- Removable front of an outdoor electrical box. One person takes it off by swinging its foot out 8 degrees and lowering it. At most 1.5 kg.
- Datum: the cover's lower edge, middle of the box, depths forward from the rear wall.
- Body: 338 mm wide, side walls end at depth 158.7 mm.
- Hood: underside at 757.5 mm, front lip down to 744 mm, its inside at depth 165.5 mm.
- Floor: an upright lip at depth 159 mm supports the cover's inner face. It holds an M6 nut 40 mm right, 12.5 mm up. A screw with a 10 mm shoulder clamps the cover there and must also earth it.
- Padlock tab: 42 mm wide, top at 4 mm, passing forward under the cover's middle. The padlock's hole starts at depth 162 mm.
- A 150 x 80 mm nameplate goes on the front, centred 541 mm up.
- Rain to Type 3R, -30 to 40 °C; 3,000 a year.

One screw and the hood's lip hold this panel, so it needs neither hinge nor gasket. It is 756 mm high, which puts 12 mm behind the lip and leaves 1.5 mm under the roof.

I cut and bend it from 1.5 mm 5052 aluminium. With its flanges it has 0.28 m², so it weighs 0.28 x 1.5 x 2.68 = 1.1 kg; steel would weigh 3.3 kg. The side flanges are 14 mm deep and overlap the body by about 12 mm against rain, with 1 mm of play a side.

A notch 45 mm wide and 4.3 mm high clears the padlock tab. With the screw out, the cover sinks only 0.3 mm before it rests on the tab. The 7 mm hole gives an M6 screw 0.5 mm all round, so it still finds its nut. A locked shackle stands just ahead of the sheet and stops it swinging out.

It is powder coated, with a bare ring round the hole for the earth contact. The flanges' corners are rounded to 4 mm and the outer edges broken 0.3 mm.

The model, in CadQuery:

```python
"""Cover."""

import cadquery as cq

COVER_W = 343
DEPTH = 164
SHEET, BEND_R = 1.5, 1.5
EDGE_BREAK = 0.3  # on the cut edges that a hand meets
EMBOSS_H = 3.5
COVER_Y = EMBOSS_H - DEPTH
FRONT_Y = COVER_Y + SHEET
FLOOR_Z = 4
COVER_H, COVER_FLANGE, COVER_CORNER, NOTCH_W, NOTCH_R = 756, 14, 4, 45, 1
NOTCH_H = FLOOR_Z + 0.3  # let go, the cover rests on the padlock tab with its hole over the nut
THUMB_X = 40
THUMB_Z = 12.5
THUMB_HOLE = 7

inside = (
    cq.Workplane("XY", origin=(0, FRONT_Y, 0))
    .box(COVER_W - 2 * SHEET, COVER_FLANGE - SHEET, COVER_H, centered=(True, False, False))
    .edges("|Z and <Y")
    .fillet(BEND_R)
)
cover = (
    cq.Workplane("XY", origin=(0, COVER_Y, 0))
    .box(COVER_W, COVER_FLANGE, COVER_H, centered=(True, False, False))
    .edges("|Z and <Y")
    .fillet(BEND_R + SHEET)
    .cut(inside)
)
cover = cover.edges("|X and >Y").fillet(COVER_CORNER)

# Chamfers the cut edges of the sheet on both of its faces.
cover = (
    cover.edges("(not |Z) or >Y")
    .filter(lambda edge: edge.Length() > 1.1 * SHEET)
    .chamfer(EDGE_BREAK)
)

notch = (
    cq.Workplane("XY", origin=(0, COVER_Y, 0))
    .box(NOTCH_W, SHEET, 2 * NOTCH_H, centered=(True, False, True))
    .edges("|Y")
    .fillet(NOTCH_R)
)
thumb_hole = (
    cq.Workplane("XZ", origin=(THUMB_X, FRONT_Y, THUMB_Z))
    .circle(THUMB_HOLE / 2)
    .extrude(SHEET)
)

result = cover.cut(notch).cut(thumb_hole)
```
